Each ear of a toy puppy swivels by hand on a peg that passes through the head's wall, and a piece on the inside must keep it from being pulled out. Measure along the peg from the wall's outer face. The wall is 2.8 mm thick, with a 6.2 mm hole. From the inside, a counterbore of 7.6 mm diameter and 1.4 mm depth holds a rubber ring that gives the swivel its friction; this piece has to close it. The ear's ABS peg is 6.0 mm across and ends at 2.9 mm. It has a blind bore of 3.4 mm at the mouth, 7.8 mm deep, narrowing by 0.5° a side. The standard pulls the ear outward with 67 N. Two go into every toy, 400,000 a year.

A screw could work loose as children turn the ear, so the cap is a plug cemented into the bore. It is ABS, like the ear, and bonds well. The spigot is 3.35 mm across and 7.5 mm long with the bore's own taper. Its glued surface is about 77 mm², so 67 N gives 0.9 MPa of shear.

The flange is 9.6 mm across. It covers the 7.6 mm counterbore, traps the ring and bears on the wall outside it. The pull bends the flange round the spigot: 67 N × 2.6 mm over a root 10.5 mm round and 2.6 mm thick gives about 15 MPa. At half that thickness it would be four times as much, more than ABS holds. An off-centre pull loads one side harder, and that remains to be tested.

The flange seats on the peg's end, 0.1 mm clear of the wall, so the ear still turns. The gate is on the flange's edge.

CAD program (build123d, mm):

```python
"""Ear cap. Cemented into the ear's peg: its flange holds the ear in the head.

z = 0 is the peg's end, 2.9 mm inward of the wall's outer face; +z points outward, into the ear."""

import math
from build123d import *

DRAFT = 0.8
LEAD_IN = 0.3
EAR_BORE = (3.4, 5.0)
EAR_FLANGE = 9.6
EAR_FLANGE_T = 2.6
EAR_SPIGOT = 7.5
UP, DOWN = (Align.CENTER, Align.CENTER, Align.MIN), (Align.CENTER, Align.CENTER, Align.MAX)


def tan(degrees):
    return math.tan(math.radians(degrees))


def boss(plane, d, length, *spots, draft=DRAFT, mode=Mode.ADD):
    """Round bosses or holes, d across on the plane and wider by their draft away from it; a negative length runs against its normal."""
    ends = (d / 2, d / 2 + abs(length) * tan(draft))
    with Locations(plane), Locations(*spots or [(0, 0)]):
        if draft:
            Cone(*(ends if length > 0 else ends[::-1]), abs(length), align=UP if length > 0 else DOWN, mode=mode)
        else:
            Cylinder(d / 2, abs(length), align=UP if length > 0 else DOWN, mode=mode)


with BuildPart() as cap:
    boss(Plane.XY, EAR_FLANGE, -EAR_FLANGE_T, draft=-DRAFT)
    boss(Plane.XY, EAR_BORE[0] - 0.05, EAR_SPIGOT, draft=-0.5)
    chamfer(cap.edges().sort_by(Axis.Z)[-1], LEAD_IN)

result = cap.part
```
